A loose steel lid on a bench refrigerated bath needs a seal against the deck, pressed only by the 4 N that lid and handle weigh, in vapour and splashes of water, glycol and silicone oil at -25 to 150 °C. Measured from the centre of the lid's underside, the flat there is 200 x 194 mm, inside a skirt that hangs 7.5 mm below it and must not touch the deck; the deck's opening reaches x ±89 and forward to y -74.5, and at the rear it runs on past the lid, under a control head that starts at y 100.5. We make 3,000 baths a year, with one seal each.

Under the middle of the lid's rear edge there is no deck to press on, so the seal is a U, open toward the control head. It is cut in one piece with a steel-rule die from closed-cell silicone foam with an adhesive back. Silicone stands -25 to 150 °C, and closed cells don't soak up water or glycol. Silicone oil can swell it, so that liquid is to be tested.

The foam is 8 mm thick against a skirt of 7.5 mm, which keeps the metal 0.5 mm off the deck. It has to be soft: 4 N on about 4,800 mm² is only 0.8 kPa.

The outside follows the lid's flat, 200 mm across, and the strip is 9 mm wide. Its inner edges are then at x ±91, 2 mm outside the opening, so the full width of each leg rests on the deck. The legs end 21 mm short of the lid's rear edge, before its corners begin to round.

The model, in build123d:

```python
"""Lid seal. The origin lies on the deck, 8 mm below the centre of the lid's underside; z points up."""

from build123d import *

PANEL_T = 1.0
LID_W = 206
LID_L = 200
LID_R = 12
SEAL_T = 8
SEAL_W = 9
CUT = Mode.SUBTRACT


def lid_outline(inset, mode=Mode.ADD):
    RectangleRounded(LID_W - 2 * inset, LID_L - 2 * inset, max(LID_R - inset, 2), mode=mode)


with BuildPart() as seal:
    with BuildSketch():
        lid_outline(3 * PANEL_T)
        lid_outline(3 * PANEL_T + SEAL_W, CUT)
        split(bisect_by=Plane.XZ.offset(LID_R + SEAL_W - LID_L / 2))  # open toward the head, where the bath runs on
    extrude(amount=SEAL_T)

result = seal.part
```
